Robot elbow: this part holds the joint's drive and, at right angles, the sleeve of the forearm. 200 a year; 135 N m from the forearm when a patient pulls on it, 107 N m peak from the drive.

Datum: where the joint's axis crosses the forearm's. Along the joint's axis, toward the upper arm:
- The drive's flange, Ø95, seats at 39. Its pilot is Ø79 and 12 long; its body reaches back to −62. It has twelve M3 screws on an 84 mm circle, and a 3 mm pin at 150°, counterclockwise from the forearm's axis as seen from the upper arm.
- The upper arm's face turns at 66, closed by a Ø99 ring seal with a 3 mm seat.

At the other end comes a Ø105 cap with a Ø91.4 spigot and four M4 screws on an 85 mm circle.

Along the forearm's axis, a Ø81.9 spigot enters to 81 and its shoulder stops at 108. It has M5 threads at 91, at 30°, 90°, 150°, 210°, 270° and 320°, counterclockwise from the upper arm's side as seen from the forearm. A conduit clamp, 28 mm wide and bored Ø98.2, closes round this part at 91, over the screws' heads.

A cable bundle passes from behind the drive into the forearm. The outside is wiped daily.

Two hollow cylinders that meet at right angles would be mostly chips if milled from solid. As an A356 sand casting, cores shape the inside and only the fits are bored, from two sides.

The barrel is Ø104 and 130 mm long, from −66 to 64, which covers the drive and leaves 2 mm to the upper arm for the seal. The leg is Ø98 and ends at 108. Its 6 mm wall sees 135,000 / 37,600 = 3.6 MPa, so castability sets it, not strength. Round the 82 mm socket the wall is 8 mm, enough for countersunk M5 heads.

A Ø79 bore centres the drive on its seat at 39. Twelve M3 threads carry the torque, and a 3.2 mm hole takes the pin loosely. The barrel's wall runs on round this seat; the leg opens into the barrel only behind it, where the cables pass. Four cast bosses at the rear hold the cap's M4 threads. Paint seals the skin.

CAD program (CadQuery, mm):

```python
"""Elbow housing."""

import math
import cadquery as cq

PITCH = {3: 0.5, 4: 0.7}
CLEAR = {5: 5.5}
SUNK_HEAD = {5: 11.2}  # ISO 10642
LEAD_IN = 0.5

# the drive
GEAR_FLANGE, GEAR_PCD, GEAR_N, GEAR_M, GEAR_BODY, GEAR_FACE = 8, 84, 12, 3, 74, 19
FLANGE, SCREW, SEAL = 5, 20, 99
CAN_D = GEAR_BODY + 5

HUB_FLANGE = 3
CASE_DOWEL_IN = 4.5
DOWEL_HOLE = 3.2  # in reducers and links: the pilots centre, the screws carry the torque, and the dowel only lets them go together one way
SEAL_GAP = 2
SEAL_SEAT = 3
SEAT_RING = 17
RADIAL_M = 5
RADIAL_SINK = 0.4

# the cap
CAP_PCD, CAP_BORE = 85, 93
CAP_M = 4
CAP_BOSS = 12
CAP_BOSS_LONG = 16
CAP_THREAD = 9

# the tee
D, BACK, LEG_D, LEG = 104, 66, 98, 108
SOCKET, SOCKET_DEEP, SCREW_AT = 82, 28, 91
SCREWS = (*range(30, 330, 60), 320)  # one screw is out of step, so that the leg goes on one way only
CLOCK = 150

OUTPUT_Y, CAST_WALL, CAST_STOCK = 63, 6, 2
ARM_FACE = OUTPUT_Y + HUB_FLANGE
BARREL_FRONT = ARM_FACE - SEAL_GAP
SEAT = OUTPUT_Y - GEAR_FACE - FLANGE


def sin(angle):
    return math.sin(math.radians(angle))


def cos(angle):
    return math.cos(math.radians(angle))


def turned(profile):
    """A solid of revolution about z; corners are diameter and z."""
    points = [(d / 2, z) for d, z in profile]
    return cq.Workplane("XZ").polyline(points).close().revolve(360, (0, 0, 0), (0, 1, 0))


def rounded(body, r, *heights):
    """Rounds the circular edges at these heights."""
    return (
        body.edges("%CIRCLE")
        .filter(lambda e: any(abs(e.Center().z - z) < 0.01 for z in heights))
        .fillet(r)
    )


def along_leg(body):
    """Lays the z axis along the leg."""
    return body.rotate((0, 0, 0), (0, 1, 0), 90)


def tapped(body, face, pcd, count, start, m, thread):
    """Blind threads, with the drill's run-out under them."""
    for d, depth in ((m - PITCH[m], thread + 3 * PITCH[m]), (m, thread)):
        body = (
            body.copyWorkplane(cq.Workplane(face))
            .polarArray(pcd / 2, start, 360, count)
            .hole(d, depth)
        )
    return body


body = (
    cq.Workplane("XY", origin=(0, 0, -BACK))
    .circle(D / 2)
    .extrude(BACK + BARREL_FRONT)
    .union(cq.Workplane("YZ").circle(LEG_D / 2).extrude(LEG))
)

# the core
bore, mouth, shoulder = LEG_D - 2 * CAST_WALL, SOCKET - 2 * CAST_STOCK, LEG - SOCKET_DEEP
leg_core = turned([(0, 0), (bore, 0), (bore, shoulder - 12), (mouth, shoulder - 4), (mouth, LEG), (0, LEG)])
leg_core = along_leg(rounded(leg_core, 3, shoulder - 12, shoulder - 4))

wall_low = SEAT - SEAT_RING - 6
barrel_wall = cq.Workplane("XY", origin=(0, 0, wall_low)).circle(D / 2).extrude(BARREL_FRONT - wall_low)

low, ring = SEAT - SEAT_RING - 4, CAN_D - 2 * CAST_STOCK
barrel_core = turned([(0, -BACK), (CAP_BORE, -BACK), (CAP_BORE, low), (ring, low + 6), (0, low + 6)])
barrel_core = rounded(barrel_core, 1.5, low)

# the bosses for the cap's screws
bosses = (
    cq.Workplane("XY", origin=(0, 0, -BACK))
    .polarArray(CAP_PCD / 2, 0, 360, 4)
    .circle(CAP_BOSS / 2)
    .extrude(CAP_BOSS_LONG)
    .copyWorkplane(cq.Workplane("XY", origin=(0, 0, -BACK)))
    .polarArray(CAP_PCD / 2 + CAP_BOSS / 2, 0, 360, 4)
    .rect(CAP_BOSS, CAP_BOSS - 0.02)
    .extrude(CAP_BOSS_LONG)
)

core = leg_core.cut(barrel_wall)  # the barrel's wall runs on round the seat
core = core.union(barrel_core).cut(bosses)

# what is bored out for a drive: seal seat, room for the flanges, and the pilot
room = SEAL - 3
seat_bore = turned([
    (0, BARREL_FRONT),
    (SEAL + 2 * LEAD_IN, BARREL_FRONT),
    (SEAL, BARREL_FRONT - LEAD_IN),
    (SEAL, BARREL_FRONT - SEAL_SEAT),
    (room, BARREL_FRONT - SEAL_SEAT),
    (room, SEAT),
    (CAN_D + 2 * LEAD_IN, SEAT),
    (CAN_D, SEAT - LEAD_IN),
    (CAN_D, low),
    (0, low),
])

socket = along_leg(turned([
    (0, LEG),
    (SOCKET + 2 * LEAD_IN, LEG),
    (SOCKET, LEG - LEAD_IN),
    (SOCKET, shoulder),
    (0, shoulder),
]))

housing = body.cut(core).cut(seat_bore).cut(socket)

# the threads and the dowel's hole for a drive
seat_face = cq.Plane(origin=(0, 0, SEAT), xDir=(1, 0, 0), normal=(0, 0, 1))
flange_thread = SCREW - GEAR_FLANGE - FLANGE + 1
housing = tapped(housing, seat_face, GEAR_PCD, GEAR_N, 180 / GEAR_N, GEAR_M, flange_thread)

# between two of the flange's screws; it sets the side on which the plugs lie, and the axis's zero before it is calibrated
housing = (
    housing.copyWorkplane(cq.Workplane(seat_face))
    .pushPoints([(GEAR_PCD / 2 * cos(CLOCK), GEAR_PCD / 2 * sin(CLOCK))])
    .hole(DOWEL_HOLE, CASE_DOWEL_IN)
)

cap_face = cq.Plane(origin=(0, 0, -BACK), xDir=(1, 0, 0), normal=(0, 0, -1))
housing = tapped(housing, cap_face, CAP_PCD, 4, 0, CAP_M, CAP_THREAD)

# ISO 10642 seats whose heads lie RADIAL_SINK under the face
head = SUNK_HEAD[RADIAL_M] + 2 * RADIAL_SINK + 2
r = LEG_D / 2 + 1
for a in SCREWS:
    outward = cq.Plane(
        origin=(SCREW_AT, -r * sin(a), r * cos(a)),
        xDir=(1, 0, 0),
        normal=(0, -sin(a), cos(a)),
    )
    housing = (
        housing.copyWorkplane(cq.Workplane(outward))
        .pushPoints([(0, 0)])
        .cskHole(CLEAR[RADIAL_M], head, 90, 12)
    )

result = housing
```
